Two legs of a robot cart's drawer rack, and the grip for pulling the cart, are wanted as one piece. Datum: midway between the feet, at their lower ends; y across, z up, x toward the rack.

- Feet at y ±186, in sockets of 16.3 bore. A steel insert 14 long, tapped M6, is welded into each foot, flush with its end; it stands on a spacer 12 across and 10 long, and a bolt from below holds it there.
- Crossbars run off in x at z 40 and 848. At each, a steel sleeve 9.525 across passes through the leg and is welded at both walls.
- Ten drawer runners, 378 long, are welded across the two legs.
- The top plate beside the grip lies at z 855; a hand must pass under the grip.
- A pull of 103 N along x at the grip puts about 10.4 N m on each leg at the crossbars, and nothing may stay bent.
- Height limit z 1,050. Indoors, touched daily.

One steel tube with two bends gives both legs and the grip without a joint in the hand. The sockets settle its diameter at 15.875. A wall of 0.9 gives 150 mm³, so 10.4 N m is 69 MPa in the plain tube. The cross holes lie just where the bending is greatest. With the sleeves welded in, I estimate up to 172 MPa beside them, against a yield of 235; that remains to be tested.

The grip's axis lies 919 above the feet, which leaves 56 mm between plate and tube for the fingers. The bends have a 50 mm radius on the centreline.

The four holes, 9.6 across, go through both walls and are drilled in a jig after bending, so that they line up across the two legs. Welding comes next and chrome last, to cover the seams.

CAD program (FreeCAD, mm):

```python
"""Handle frame."""

import math

import FreeCAD as App
import Part
from FreeCAD import Vector

SIDES = (-1, 1)
DECK_TOP = 197
DECK_T = 9
DECK_UNDER = DECK_TOP - DECK_T
LEG_D, TUBE_WALL = 15.875, 0.9  # 5/8 inch tube
LEG_Y = 186
LEG_SPACER = (12, 6.4, 10)
LEG_FOOT = DECK_UNDER + LEG_SPACER[2]
HANDLE_Z = 1117
HANDLE_R = 50
BAR_Z = (238, 1046)
SLEEVE_HOLE = 9.6

top = HANDLE_Z - LEG_FOOT
bend_y = LEG_Y - HANDLE_R
bend_z = top - HANDLE_R
mid = HANDLE_R * math.sqrt(0.5)

path = Part.Wire([
    Part.LineSegment(Vector(0, -LEG_Y, 0), Vector(0, -LEG_Y, bend_z)).toShape(),
    Part.Arc(
        Vector(0, -LEG_Y, bend_z),
        Vector(0, -bend_y - mid, bend_z + mid),
        Vector(0, -bend_y, top),
    ).toShape(),
    Part.LineSegment(Vector(0, -bend_y, top), Vector(0, bend_y, top)).toShape(),
    Part.Arc(
        Vector(0, bend_y, top),
        Vector(0, bend_y + mid, bend_z + mid),
        Vector(0, LEG_Y, bend_z),
    ).toShape(),
    Part.LineSegment(Vector(0, LEG_Y, bend_z), Vector(0, LEG_Y, 0)).toShape(),
])


def sweep(radius):
    circle = Part.Circle(Vector(0, -LEG_Y, 0), Vector(0, 0, 1), radius)
    return path.makePipeShell([Part.Wire([circle.toShape()])], True, False)


frame = sweep(LEG_D / 2).cut(sweep(LEG_D / 2 - TUBE_WALL))
holes = [
    Part.makeCylinder(
        SLEEVE_HOLE / 2, 2 * LEG_D, Vector(-LEG_D, s * LEG_Y, z - LEG_FOOT), Vector(1, 0, 0)
    )
    for s in SIDES
    for z in BAR_Z
]
frame = frame.cut(holes)

result = frame
Part.show(result)
```
